- Keeps dust and fingers out of a shelf lamp without dimming it or blurring its edge.
- It closes an opening of 122 × 84 mm with 10 mm corners in a flat ABS cover, 3 mm thick, from behind.
- The lamp's board, 18 W of white LEDs, lies 17 mm behind the cover's inner face, with moving air between.
- Foam strips above and below the opening start 50 mm from its middle. Sideways there is room for 180 mm.
- No screws may show from outside.
- Indoors; wiped with a cloth now and then.
- Six to a robot, 1,200 a year.

A flat pane is enough, as the light needs no shaping. I laser-cut it from clear cast acrylic, which passes about nine tenths of the light and needs no tool.

It is 134 × 96 mm, so it laps the opening by 6 mm all round. That rim is bonded to the cover's back, with no screws in sight. At half of 96 mm it ends 2 mm short of the foam strips.

Two millimetres of thickness is stiff enough over an 84 mm opening for a wiping hand. It leaves 15 mm of the 17 mm behind the cover free for LEDs and cooling air. The corners have a radius of 10 mm.

The part in CadQuery (millimetres):

```python
"""Lamp window."""

import cadquery as cq

PANE = 2
LAMP_OPENING = (122, 84)
PANE_LAP = 6

size = [size + 2 * PANE_LAP for size in LAMP_OPENING]
radius = 10
thick = PANE

result = (
    cq.Workplane("XY")
    .box(*size, thick, centered=(True, True, False))
    .edges("|Z")
    .fillet(radius)
)
```
